This part closes the left pole of a 415 V breaker, a tub 86 x 65.5 mm filled by hand. Positions are forward of the rail's face and up from its centre line. From the pole's middle plane, the tub's edge is 7.25 mm left; its 0.8 mm rim runs on to 8.75. Three 2 mm pins end 6.55 left and need steadying: handle (59.5, 0), switch (44, -12.5), flag (44.5, 0.8). Half of a 50 N handle shove comes here. The flag's 3.2 mm spring bears round its pin at 4.95 left. Brass rivets, 2 mm, cross at (40.3, 27.7), (50, 15.5), (55.8, 15.5), (7, -7), (6, -23.5), (22, -27) and (40.3, -26.5), in sockets 3.9 wide and 3.5 deep; the path to them must hold 6 kV. Ledges 0.5 mm high, 28 and 37.5 up at the tub's rear, face right at 0.95 right; their tops lie 4.45 behind the rail's face. Inside, the cover also keeps in place an arc chute (3.7 to 23.5 forward, 1.5 to 17.5 up), a magnet's yoke (27.1 to 39.4 forward, -3.6 to 14.2 up), two terminal cages 12 wide, 35 up and 35 down, their tongues 14.6 forward, notched from 28.15 to 30.4 up and down, a bimetal's carrier 12 wide, and a ceramic cheek with a 2.7 mm hole at (13.5, -1.5). It guides a release rod, 39.55 to 41 forward, whose ears, 17.6 up, may sink 4.5. 200,000 a year.

Closing the tub by hand means finding three pin ends at once. Each pin therefore gets a 4 mm hub with a 2.05 mm bore, coned out to 2.8 mm at its mouth. The flag's hub stands up to 4.95 mm from the middle plane, where its spring bears.

The cover is a flat 1.5 mm plate, injection moulded in flame-retardant PA6-GF30, with 0.05 mm of play inside the rim. Round each rivet a spigot, 3.8 mm across and 3.4 mm long, enters the tub's socket, so that a creeping current has to run its whole length to reach the rivet.

Two hooks snap behind the rear ledges. Their arms are about 0.92 mm thick and 8.25 mm long, and bend 0.43 mm: 1.5 × 0.92 × 0.43 / 8.25² = 0.9% strain. Openings through the plate under the barbs, with faces leaning 3°, let the mould form them without a moving core. The outer face has outlines 0.3 mm deep and recesses 0.6 mm deep.

The part in CadQuery (millimetres):

```python
"""End cover. x runs right from the pole's middle plane, y back from the rail's face (the front is -y), z up from the rail's centre line."""

import math
import cadquery as cq

PITCH = 17.5
WALL = 1.5
SIDE = PITCH / 2
ROOM = SIDE - WALL  # half the width inside
DRAFT = 0.5
SHUT_OFF = 3  # lean of faces where the mould's halves shut on each other
RIM = 0.8  # the case laps the cover's edge
TOP = 43
SHOULDER, FRONT, NOSE = -44, -60, 22.5  # DIN 43880: the nose, 45 high, begins 44 before the rail
BACK = 5.5
RAIL = 17.65  # EN 60715 rail 35 x 7.5: half the recess
LIP = 1.2  # slot for the rail's lip
HOOK = 15.7  # hook and catch reach in to here
LOW_RIB = ROOM - 1.5
HIGH_RIB = ROOM - 3
RIVETS = [(-40.3, 27.7), (-50, 15.5), (-55.8, 15.5), (-7, -7), (-6, -23.5), (-22, -27), (-40.3, -26.5)]
RIVET_D = 2
RIVET_SEAT = 0.7
SPIGOT, SPIGOT_L = 3.8, 3.4  # lengthens the creepage path to a rivet
SNAPS, SNAP_W, SNAP_BARB, SNAP_TIP = (28, 37.5), 3.4, 1, 2.8  # hooks that hold the cover down behind the vent
PIN_D, PIN_L, PIN_END = 2, 14, 7.45
HUB, PIN_SEAT = 4, 4.95
AXLE = (-59.5, 0)
CHEEK = 7
TOGGLE_W = 9.6
PIVOT = (-44, -12.5)
FLAG_PIVOT = (-44.5, 0.8)
TONGUE_Y = -14.6
NOTCH = 2.9  # from the middle: the terminal wall keys into it
CAGE_W = 12
CARRIER_W = 12
ROD_EAR, ROD_TRAVEL = 17.6, 4.5
CHEEK_PEG = (-13.5, -1.5)


def box(y0, z0, y1, z1, start, end, draft=0):
    """A block between two corners (y, z), extruded from start to end."""
    return (cq.Workplane("YZ", origin=(start, 0, 0))
            .moveTo((y0 + y1) / 2, (z0 + z1) / 2).rect(y1 - y0, z1 - z0)
            .extrude(end - start, taper=draft))


def boss(points, d, start, end):
    """Round bosses or holes."""
    return cq.Workplane("YZ", origin=(start, 0, 0)).pushPoints(points).circle(d / 2).extrude(end - start)


def face(inset):
    """Top, front and bottom of a pole."""
    top, shoulder, nose, front = TOP - inset, SHOULDER + inset, NOSE - inset, FRONT + inset
    return [(0, top), (shoulder, top, 2.5 - inset), (shoulder, nose), (front, nose, 1.3 - inset), (front, -CHEEK), (front + 0.5, -15.5), (front + 2, -nose, 1.1 - inset),
            (shoulder, -nose), (shoulder, -top, 1.1 - inset), (-2.5, -top)]


COVER_OUTLINE = [*face(RIM + 0.05), (-2.4, -TOP), (LIP, -TOP), (LIP, -RAIL), (0, -RAIL), (0, RAIL), (LIP, RAIL), (LIP, HOOK + 0.4), (2.4, HOOK),
                 (BACK, 20.5), (BACK, 41), (0, 41)]
RIBS = [((-3.55, 2, -2, 17.6), LOW_RIB),  # behind the arc chute
        ((-24.65, 2, -23.65, 16), LOW_RIB),  # before it
        ((-23.3, 17.6, -4.8, 18.6), LOW_RIB),  # over it
        ((0.6, 39.5, 2.9, 40.8), LOW_RIB),  # narrows the vent's mouth away from the next pole's
        ((-41.1, -2, -39.5, ROD_EAR - ROD_TRAVEL), LOW_RIB),  # before the yoke; guides and stops the rod
        ((-42.3, 3, -41.1, 16), HIGH_RIB),  # before the rod
        ((-2.8, 26.5, -1.2, 30.5), CARRIER_W / 2 + 0.05),  # beside the bimetal's carrier
        *[((-35, z - 0.5, -9.75, z + 0.5), CAGE_W / 2 + 0.15) for z in (-38, -32, 32, 38)]]  # cage rails

# Plate, with a half-round cheek about the toggle's axle
plate = cq.Workplane("YZ", origin=(-SIDE, 0, 0)).polyline([p[:2] for p in COVER_OUTLINE]).close().extrude(WALL)
for y, z, r in (p for p in COVER_OUTLINE if len(p) > 2):
    plate = plate.edges(cq.selectors.NearestToPointSelector((-SIDE + WALL / 2, y, z))).fillet(r)

cover = (
    boss([AXLE], 2 * CHEEK, -SIDE, -TOGGLE_W / 2 - 0.22)
    .edges("<X").chamfer(0.5)
    .cut(boss([AXLE], 9.8, -ROOM, 0))
    .cut(box(AXLE[0], -8, -48, 8, -ROOM, 0))
    .union(plate)
    .cut(boss([(AXLE[0] - 6, AXLE[1])], 1, -SIDE, 0))  # for a sealing wire
    .union(boss(RIVETS, SPIGOT, -ROOM, -ROOM + SPIGOT_L))
)
for z in 28.3, -30.2:  # plugs over the tongues
    cover = cover.union(box(TONGUE_Y - 0.65, z, TONGUE_Y + 0.65, z + 1.9, -ROOM, -NOTCH - 0.1))
cover = cover.union(box(-2.55, -8, -1.55, 19.1, -ROOM, -ROOM + 4.5, DRAFT))  # laps the seam between arc runner and rail

# Hooks
for z in SNAPS:
    hook = box(3.95, z - SNAP_W / 2, BACK, z + SNAP_W / 2, -ROOM, SNAP_TIP, DRAFT)
    hook = hook.cut(
        cq.Workplane("XY", origin=(0, 0, z))
        .polyline([(SNAP_BARB + 0.2, 3.95), (SNAP_TIP, 3.95), (SNAP_TIP, 4.7)]).close()
        .extrude(SNAP_W, both=True)
    )
    for way in 1, -1:  # the hook narrows toward its barb
        edge = z + way * SNAP_W / 2
        lean = way * (SIDE + ROOM) * math.tan(math.radians(SHUT_OFF))
        hook = hook.cut(
            cq.Workplane("XZ").polyline([(-ROOM, edge), (SIDE, edge), (SIDE, edge - lean)]).close().extrude(-BACK - 1)
        )
    cover = cover.union(hook)

# Windows under the barbs of the hooks
behind_windows = (
    cq.Workplane("XY")
    .polyline([(-SIDE, 4.6), (SNAP_BARB, 4.5), (SNAP_BARB, BACK + 1), (-SIDE, BACK + 1)]).close()
    .extrude(TOP)
)
for z in SNAPS:
    window = box(3.3, z - SNAP_W / 2 - 0.1, BACK, z + SNAP_W / 2 + 0.1, -SIDE, SNAP_BARB, SHUT_OFF)
    cover = cover.cut(window.cut(behind_windows))

# Inner face
for corners, reach in RIBS:
    cover = cover.union(box(*corners, -ROOM, -reach))
cover = cover.union(box(-38.1, -2.3, -36.4, 12.9, -ROOM, -LOW_RIB).edges("|X").fillet(0.7))  # inside the yoke

hubs = [AXLE, PIVOT, FLAG_PIVOT]
cover = (
    cover.union(boss(hubs, HUB, -ROOM, -PIN_SEAT))
    .copyWorkplane(cq.Workplane("YZ", origin=(-PIN_SEAT, 0, 0)))
    .pushPoints(hubs)
    .cskHole(PIN_D + 0.05, PIN_D + 0.8, 80, depth=PIN_L + 0.6 - PIN_END - PIN_SEAT)  # with room for the longest pin
    .union(boss([CHEEK_PEG], 2.4, -ROOM, -HIGH_RIB - 0.2))
    .cut(boss(RIVETS, RIVET_D + 0.15, -SIDE, SIDE))
    .cut(boss(RIVETS, 4.8, -SIDE, -SIDE + RIVET_SEAT))
)

# Outlines of the blanks for accessories and of the label fields
outlines = cq.Workplane("YZ", origin=(-SIDE, 0, 0)).pushPoints([(-50, 3.5), (-39, -8)]).circle(5.9).circle(5.4)
for at, wide, high in ((-47.3, -16.3), 6, 6.5), ((-31.6, -27.5), 7, 12):
    outlines = outlines.moveTo(*at).rect(wide, high).rect(wide - 1, high - 1)
for at, wide, high in ((-37.6, 13), 0.5, 26), ((-52.4, -14), 0.5, 14.5), ((-16.5, 40.6), 31, 0.8), ((-15.5, -40.8), 17, 0.6), ((-0.4, 32), 0.5, 14):
    outlines = outlines.moveTo(*at).rect(wide, high)
outlines = outlines.pushPoints([(-25.7, -0.5), (-22, -16.3), (-28, -15.7), (-15.5, -7.7)]).circle(1.2)
cover = cover.cut(outlines.extrude(0.3))

# Recesses that accessories key into
recesses = (
    cq.Workplane("YZ", origin=(-SIDE, 0, 0))
    .moveTo(-40.3, -7.3).slot2D(5, 1.8, 55)
    .moveTo(1.8, 19.7).circle(0.8)
)
for at, wide, high in (((-47.3, -21), 5.5, 1.4), ((-45.6, -16.3), 1.6, 5.5), ((-11.5, -25), 3.5, 8), ((-5.2, -35), 2.5, 10), ((-39, -41), 2.5, 4),
                       ((-29, -41), 2.5, 4), ((-24.5, -41.5), 1, 3), ((2.9, SNAPS[1]), 3.2, 5.5), ((2.9, SNAPS[0]), 3.2, 7)):
    recesses = recesses.moveTo(*at).rect(wide, high)
cover = cover.cut(recesses.extrude(0.6))
cover = cover.cut(boss([AXLE], 3.6, -SIDE, -SIDE + 0.8))

result = cover
```
